A motor core is split: a star of twelve teeth carries the coils, and a ring closes it from outside. This is one layer of the ring. The star has 180 sheets of 0.5 mm, and the ring matches them layer for layer: 1,080,000 a year.

From the axis: tooth tips end at radius 41.8 mm, are 6.4 mm wide with 0.5 mm corners, and stand every 30°. Slot insulation between them is flat at 39.8 mm. The aluminium housing's bore is 90 mm. A key 6 mm wide reaches in to 43.7 mm, midway between two teeth.

The full 90 mm stack goes on over the finished coils, which stand 150 °C briefly. It carries up to 0.63 mWb of alternating flux from one tooth to the next and 15.9 N m of torque, in a housing that may run 80 K above room temperature.

Flux sets the depth of the ring. From a flat at 40 mm to the rim at 45.05 mm is 5.05 mm, and 0.63 mWb over 5.05 × 90 mm is 1.4 T, comfortable for M400-50A. At over a million a year it is stamped, with opening and rim cut in one stroke so that they run true.

Twelve notches take the tooth tips. They are 0.02 mm tight at the tip, for a short magnetic path, and have 0.05 mm of play at each flank. Warmed by 130 K, the ring grows 41.8 × 12×10⁻⁶ × 130 = 0.065 mm in radius, so it passes the tips with 0.045 mm to spare.

The rim is 90.1 mm, a shrink fit in the housing. Most of that grip goes when the housing is hot, so a 6.15 mm keyway takes over. It leaves 3.5 mm of steel and about 2 T there, which I accept at one place.

CAD program (OpenSCAD, mm):

```openscad
// Yoke lamination. The ring that closes the slots; it is shrunk onto the tooth tips, which key into its notches, and a keyway in its rim holds it when the shrink fit is hot.

$fn = 96;

SLOTS = 12;
SHEET = 0.5;
HALF_PITCH = 180 / SLOTS;
STATOR_D = 90;
SHRINK_FIT = 0.1;
STATOR_BORE = 41.2;
STATOR_KEY = 6;
KEYWAY_PLAY = 0.15;
KEYWAY_FLOOR = 43.5;
TOOTH_W = 6.4;
TOOTH_TIP = 41.8;
SLOT_TOP = 40;
TIP_PRESS = 0.02;
FLANK_PLAY = 0.05;  // each side; warmed to 150 C, the yoke passes the tips with 0.045 to spare

module rounded(size, corner) {
    offset(r = corner)
        offset(delta = -corner)
            square(size);
}

module teeth(tip, width, corner) {
    length = tip - STATOR_BORE / 2 - 0.5;
    for (i = [0 : SLOTS - 1])
        rotate(90 + HALF_PITCH + i * 360 / SLOTS)
            translate([tip - length, -width / 2])
                rounded([length, width], corner);
}

linear_extrude(height = SHEET)
    difference() {
        circle(d = STATOR_D + SHRINK_FIT, $fn = 360);
        rotate(HALF_PITCH)
            circle(r = SLOT_TOP / cos(HALF_PITCH), $fn = SLOTS);
        teeth(TOOTH_TIP - TIP_PRESS, TOOTH_W + 2 * FLANK_PLAY, 0.3);
        translate([-(STATOR_KEY + KEYWAY_PLAY) / 2, KEYWAY_FLOOR])
            rounded([STATOR_KEY + KEYWAY_PLAY, STATOR_KEY], 0.25);
    }
```
